The rotor of a two-pole shaded-pole motor needs its short-circuited winding: conductors through the steel core, joined at both ends. The motor drives a pump at about 3,200 rpm, gives 0.15 N m at most, and must start from any position. Sizes are from the core's mid-plane, on the rotor's axis.

- The core is a stack of 0.5 mm sheets, 42 mm across and 33 mm long, with an 11.5 mm bore for the shaft. Its slots will be punched to match your conductors, and the sheets may be twisted. Leave teeth of even width for the flux.
- Beyond 17.5 mm from the mid-plane, fixed frames surround the rotor. Their bore narrows from 40.9 mm there to 40.3 mm at 24 mm. The nearer bearing's face is at 23.7 mm.
- Core and winding together are heated to 400 C to shrink them onto the shaft.
- We build 20,000 motors a year, with one rotor each.

Casting A380 straight through the core forms all the bars and both end rings in one shot, with no joints to braze. The alloy also stays solid at the 400 C of the shrink fit.

There are 21 bars, twisted by 34 degrees over the core, which is two slot pitches. The odd number and the twist keep the rotor from favouring any position at the start.

A380 conducts only about a quarter as well as copper, so the bars are deep: 9.5 mm, starting 0.8 mm under the rotor's surface. They taper from 3.6 mm wide at the head to 1.5 mm at the foot, which leaves teeth about 1.9 mm wide all the way down.

With two poles, a ring carries 1/(2 sin(180/21)) = 3.4 times a bar's current. Each ring is therefore 12 mm wide and 6.5 mm thick, about 70 mm² against 24 mm² for a bar. It ends 23 mm from the mid-plane, 0.7 mm short of the nearer bearing. Its sides slope by 10 degrees, so it leaves the die easily and clears the frames.

The part in FreeCAD (millimetres):

```python
"""Rotor cage."""

from math import asin, cos, pi, radians, sin, tan

import FreeCAD as App
import Part
from FreeCAD import Vector

ROTOR_L = 33
BARS, SKEW = 21, 34  # an odd number, skewed two slots, starts alike in every position
BAR_TOP_R, BAR_H, BAR_HEAD, BAR_FOOT = 20.2, 9.5, 3.6, 1.5  # deep bars, sized for A380 at 23% IACS
END_RING_R, END_RING_W, END_RING_T, END_RING_DRAFT = 20.3, 12, 6.5, 10

ORIGIN, AXIS = Vector(0, 0, 0), Vector(0, 0, 1)


def rotor_bars():
    """Pear-shaped bars between parallel teeth, twisted by the skew."""
    bottom = -ROTOR_L / 2
    head = Vector(BAR_TOP_R - BAR_HEAD / 2, 0, bottom)
    foot = Vector(BAR_TOP_R - BAR_H + BAR_FOOT / 2, 0, bottom)
    flank = pi / 2 + asin((BAR_HEAD - BAR_FOOT) / 2 / (head - foot).Length)

    def on_circle(centre, diameter, angle):
        return centre + Vector(cos(angle), sin(angle), 0) * (diameter / 2)

    outer = [on_circle(head, BAR_HEAD, a) for a in (-flank, 0, flank)]
    inner = [on_circle(foot, BAR_FOOT, a) for a in (flank, pi, -flank)]
    slot = Part.Wire([
        Part.Arc(*outer).toShape(),
        Part.LineSegment(outer[2], inner[0]).toShape(),
        Part.Arc(*inner).toShape(),
        Part.LineSegment(inner[2], outer[0]).toShape(),
    ])

    spine = Part.Wire([Part.makeLine(Vector(0, 0, bottom), Vector(0, 0, -bottom))])
    helix = Part.makeHelix(360 / SKEW * ROTOR_L, ROTOR_L, 1)
    helix.translate(Vector(0, 0, bottom))
    sweep = Part.BRepOffsetAPI.MakePipeShell(spine)
    sweep.setAuxiliarySpine(helix, True, 0)
    sweep.add(slot)
    sweep.build()
    sweep.makeSolid()
    bar = sweep.shape()
    return [bar.rotated(ORIGIN, AXIS, 360 * n / BARS) for n in range(BARS)]


z0, z1 = ROTOR_L / 2, ROTOR_L / 2 + END_RING_T
inset = END_RING_T * tan(radians(END_RING_DRAFT))
profile = Part.makePolygon([
    Vector(END_RING_R - END_RING_W, 0, z0),
    Vector(END_RING_R, 0, z0),
    Vector(END_RING_R - inset, 0, z1),
    Vector(END_RING_R - END_RING_W + inset, 0, z1),
    Vector(END_RING_R - END_RING_W, 0, z0),
])
end_ring = Part.Face(profile).revolve(ORIGIN, AXIS, 360)
cage = end_ring.multiFuse([end_ring.mirror(ORIGIN, AXIS)] + rotor_bars())

result = cage
Part.show(result)
```
